This hub holds an anticlockwise drone propeller and must come off the motor by hand: push, quarter turn, lift. 800 a year.

Heights are above the motor bell:

- Post: 4.97 mm, with a 2 × 14 mm cross pin centred at 8.9 mm. Its foot is 7.6 mm wide up to 2 mm. From 11.2 mm up it is a 3.97 mm spindle, which centres the blade.
- Spring round the post: 8.1 mm inside, 9.3 mm outside, pushing the hub up from below.
- Cup round the spring: 9.7 mm bore, top at 5.1 mm.
- Blade: its root rests on the hub at 11.7 mm, held by two M3 screws from above, 12 mm apart.

Clockwise motors have a 6 mm post and a 10 mm pin; this hub must not go on them.

Thrust is 35 N upward, torque 0.6 N m at peak, speed 7,750 rpm. The blade must sit square. Outdoor use.

The hub is turned from 7075, which holds the M3 threads and the pin's seat in little depth; the slots are then milled. Bare 7075 corrodes outdoors against the stainless post, so the hub is then clear anodised and sealed, about 10 µm thick. Half of that grows outward, 0.01 mm on the diameter, so the bore is machined to 5.01 mm and ends at 5 mm.

The bore is 5 mm, 0.03 mm over the post, and a 6 mm post can't enter. A 7.8 mm neck reaches 3 mm down inside the spring. It lengthens the bore so that the blade sits square, and still clears the post's foot when pushed.

The body is 19 mm wide and 5 mm thick. The pin enters a through slot at 45° to the screw line, sweeps a track whose floor is at 2.6 mm, and drops into a groove at 135°, 1.2 mm above the underside. A 1.5 mm push lifts the pin 0.1 mm clear of the track. Sweeping this way round leaves full metal at both screws.

Thrust and spring hold the pin in its groove. Peak torque puts about 63 N on each end of it, near 10 MPa. The slots end 1.6 mm inside the rim.

CAD program (OpenSCAD, mm):

```openscad
// Silver hub, for anticlockwise motors. z = 0 is the underside of its body, 6.7 mm above the motor bell. Sizes are those after clear anodising.

$fn = 96;
eps = 0.01;

// by hand, 1 anticlockwise and -1 clockwise: this hub doesn't pass the thick post, nor a clockwise one the long pin
LOCK_POSTS = [[-1, 6], [1, 5]];
LOCK_PINS = [[-1, 10], [1, 14]];
HUB_NECK = [7.8, 3];
HUB_D = 19;
HUB_H = 5;
GROOVE_Z = 1.2;
TRACK_Z = 2.6;
SLOT_W = 2.5;
GROOVE_W = 2.1;
SLOT_OVER = 1.8;
PROP_SCREWS = 12;
SIDES = [1, -1];

// A solid of revolution about z, from [diameter, z] points.
module turned(profile) {
    rotate_extrude()
        polygon([for (p = profile) [p[0] / 2, p[1]]]);
}

function hub_profile(hand) =
    let (bore = lookup(hand, LOCK_POSTS), neck = HUB_NECK[0], long = HUB_NECK[1])
    [
        [bore, -long], [neck - 0.6, -long], [neck, 0.3 - long], [neck, 0],
        [HUB_D - 1, 0], [HUB_D, 0.5], [HUB_D, HUB_H - 0.3], [HUB_D - 0.6, HUB_H],
        [bore, HUB_H]
    ];

module hub_slot(hand, angle, width) {
    reach = (lookup(hand, LOCK_PINS) + SLOT_OVER) / 2;
    rotate(hand * angle)
        hull()
            for (side = SIDES)
                translate([side * (reach - width / 2), 0])
                    circle(d = width);
}

// What the cross pin sweeps in its quarter turn from the slot to the groove.
module hub_track(hand) {
    reach = (lookup(hand, LOCK_PINS) + SLOT_OVER) / 2;
    corner = GROOVE_W / 2 / sin(45);
    offset(r = 0.8) offset(delta = -0.8)
        difference() {
            circle(reach);
            for (side = SIDES)
                polygon([
                    [side * corner, 0],
                    [side * (corner + 10), 10],
                    [side * (corner + 10), -10]
                ]);
        }
}

hand = 1;

difference() {
    turned(hub_profile(hand));

    // the pin enters here
    translate([0, 0, -HUB_H])
        linear_extrude(2 * HUB_H + eps)
            hub_slot(hand, 45, SLOT_W);

    translate([0, 0, TRACK_Z])
        linear_extrude(HUB_H)
            hub_track(hand);

    // thrust and the spring seat the pin here
    translate([0, 0, GROOVE_Z])
        linear_extrude(HUB_H)
            hub_slot(hand, 135, GROOVE_W);

    for (side = SIDES)
        translate([side * PROP_SCREWS / 2, 0, -eps])
            cylinder(r = 1.5, h = HUB_H + 2 * eps);
}
```
